2,400 a year, used in facing pairs. A pair joins a piston rod to the plate that it drives, and must pass 344 N either way while letting the plate shift sideways by up to 0.9 mm, because rod and plate are guided separately.

The plate is 15 mm thick, with a 14 mm hole chamfered by 0.5 mm at one rim. The rod is 12 mm in diameter with an M6 thread in its tip, 14 mm deep. One M6 x 35 cap screw, 10 mm across the head, clamps the pair to the rod from the far side of the plate. All of this moves in a trough 28 mm wide. The joint slides a little on every stroke, lightly greased, and cannot be reached without dismantling.

If the screw clamped the plate itself, nothing could float. So the two spigots meet inside the hole and take the clamp, and the plate stays loose between the flanges.

Each spigot is 7.6 mm long. Together they make 15.2 mm against a 15 mm plate, which leaves 0.2 mm along the axis. At 12 mm across in a 14 mm hole they allow 1 mm sideways.

The flange is 22 mm across and 4 mm thick, 3 mm clear of the trough each side. On the chamfered side it bears between 15 and 22 mm diameter, about 203 mm², so 344 N is only 1.7 MPa and wears little. The bore is 6.1 mm, close on the screw. The fillet under an M6 cap screw's head can be 6.8 mm across, so on a sharp mouth the head would ride on the edge, up to 0.35 mm too tight all round, and the clamp could work loose. A 0.4 mm chamfer at the flange's outer face therefore opens the bore to 6.9 mm there, and the head seats flat. Through both bushings the screw still reaches 11.8 mm into the rod.

It is turned from 303 stainless, which cuts freely and does not rust, with spigot and flange face in one chucking so they are square.

The model, in FreeCAD:

```python
"""Floating bushing. Two of them meet inside the end plate and leave it free to float."""

import FreeCAD as App
import Part
from FreeCAD import Vector

LEAD_IN = 0.5
PLATE_T = 15
BUSH_D, BUSH_T, BUSH_SPIGOT_D, BUSH_BORE, BUSH_FLOAT = 22, 4, 12, 6.1, 0.1
BUSH_MOUTH_CHAMFER = 0.4  # clears the fillet under the screw's head


def turned(outline):
    """A piece revolved about z from its half section of (radius, z)."""
    points = [Vector(radius, 0, z) for radius, z in outline]
    section = Part.Face(Part.makePolygon(points + points[:1]))
    return section.revolve(Vector(0, 0, 0), Vector(0, 0, 1), 360)


r, spigot, bore, end = BUSH_D / 2, BUSH_SPIGOT_D / 2, BUSH_BORE / 2, BUSH_T + PLATE_T / 2 + BUSH_FLOAT

result = turned([(bore + BUSH_MOUTH_CHAMFER, 0), (r - LEAD_IN, 0), (r, LEAD_IN), (r, BUSH_T), (spigot, BUSH_T), (spigot, end - LEAD_IN), (spigot - LEAD_IN, end), (bore, end),
                 (bore, BUSH_MOUTH_CHAMFER)])
Part.show(result)
```
